- Task: keep the outer ring of a motor's front ball bearing in its seat, against thrust of up to 400 N.
- Datum: the aluminium plate's face round the seat, and the shaft's axis. Distances count away from the plate.
- Bearing 40 x 52 x 7, standing 0.5 proud. Its outer ring begins at radius 23.5; the inner ring turns and is 45 across.
- The plate is 8 thick here and can be tapped outside the bearing.
- The shaft is 44 across where it passes through, at 1515 rpm.
- Motor windings start at 4.0. A fixed spigot with an 85 bore surrounds the space.
- Dry and closed in, -20 to +55 C.
- Two in each turret: 80 a year.

There are only 4 mm between plate and windings, so the ring must be thin and its screws flush. It ends 3.0 from the plate, 1 mm short of the windings, with four countersunk M3 on a 66 circle. At 400 N each screw sees 100 N.

The screws sit 7 mm outside the bearing's edge and bend the ring as they pull. In 2.5 to 2.8 mm of thickness I want steel, which is about three times as stiff as aluminium. It is turned from S235 tube and blackened.

The bearing's face sits in a recess 0.3 deep. The bearing stands 0.5 proud, so the rim starts 0.2 off the plate and the screws press on the bearing and nothing else, as long as they are tightened gently. At the usual 1 N m an M3 pulls with about 1.7 kN, and some 0.5 kN a screw already bends the rim down onto the plate. So they get 0.2 N m and thread locker: about 330 N each, 1.3 kN in all against the thrust of 400 N, and the rim bends by little more than 0.1 mm. The 47 bore clears the turning inner ring by 1 mm all round. The outside is 76.

The part in build123d (millimetres):

```python
"""Bearing retainer. z runs from the windings toward the plate, whose face round the seat, the brief's datum, is at z = -8."""

import math
from functools import cache
from build123d import *

CLEAR = {3: 3.4, 4: 4.5, 5: 5.5, 6: 6.6, 8: 9.0, 10: 11.0}  # ISO 273 medium
LEAD = 0.5  # lead-in chamfer of seats and spigots
CLAMP_GAP = 0.2  # a clamp ring stands this far off its seat, so that it presses the bearing


def ring_of(count, diameter, start=0.0):
    """Points evenly spaced on a circle."""
    return [polar(diameter / 2, start + 360 * k / count) for k in range(count)]


def polar(radius, degrees):
    return radius * math.cos(math.radians(degrees)), radius * math.sin(math.radians(degrees))


PLATE_T = 10
MOTOR_PILOT_H = 2
ROTOR_BEARING = (40, 52, 7)  # 6808
ROTOR_SEAT_R = ROTOR_BEARING[1] / 2 + 0.01  # the outer ring slides into the plate, so that the aluminium leaves it free in the cold; this retainer clamps it
FRONT_BEARING_Z = -8.5
RETAINER_Z = -11
RETAINER_R = 38
RETAINER_SCREWS = ring_of(4, 66)
RETAINER = [(23.5, RETAINER_Z, 0.3), (RETAINER_R, RETAINER_Z, 0.3), (RETAINER_R, MOTOR_PILOT_H - PLATE_T - CLAMP_GAP), (ROTOR_SEAT_R + LEAD, MOTOR_PILOT_H - PLATE_T - CLAMP_GAP),
            (ROTOR_SEAT_R, FRONT_BEARING_Z), (23.5, FRONT_BEARING_Z)]


def chamfered(section):
    """The corners of a section, with each third number turned into a chamfer."""
    corners = []
    for before, here, after in zip(section[-1:] + section[:-1], section, section[1:] + section[:1]):
        if len(here) == 2:
            corners.append(here)
            continue
        for other in (before, after):
            share = here[2] / math.dist(here[:2], other[:2])
            corners.append((here[0] + (other[0] - here[0]) * share, here[1] + (other[1] - here[1]) * share))
    return corners


def outline(corners, plane=Plane.XY):
    """A polygon as a sketch that faces along the plane's normal, whichever way its corners run."""
    turn = sum(a[0] * b[1] - b[0] * a[1] for a, b in zip(corners, corners[1:] + corners[:1]))
    with BuildSketch(plane) as sketch:
        Polygon(*(corners if turn > 0 else corners[::-1]), align=None)
    return sketch.sketch


def half_section(section):
    return outline(chamfered(section), Plane.XZ)


def spots(points, z=0.0, under=False, frame=Location()):
    """Places on a face at height z, looking into it from above or from below."""
    return [frame * Pos(x, y, z) * Rot(180 * under, 0, 0) for x, y in points]


@cache
def hole_tool(*steps):
    """The solid of a hole that runs down from z = 0, from the (diameter, depth) corners of its wall."""
    with BuildPart() as tool:
        revolve(outline([(0, 0), *[(d / 2, -depth) for d, depth in steps], *([(0, -steps[-1][1])] if steps[-1][0] else [])], Plane.XZ), Axis.Z)
    return tool.part


def holes(places, *steps):
    with Locations(*places):
        add(hole_tool(*steps), mode=Mode.SUBTRACT)


def countersunk(places, size, depth):
    """For ISO 10642 heads."""
    head = 2.24 * size
    holes(places, (head, 0), (CLEAR[size], (head - CLEAR[size]) / 2), (CLEAR[size], depth))


@cache
def make_bearing_retainer():
    with BuildPart() as retainer:
        revolve(half_section(RETAINER), Axis.Z)
        countersunk(spots(RETAINER_SCREWS, RETAINER_Z, under=True), 3, -RETAINER_Z)
    return retainer.part


result = make_bearing_retainer()
```
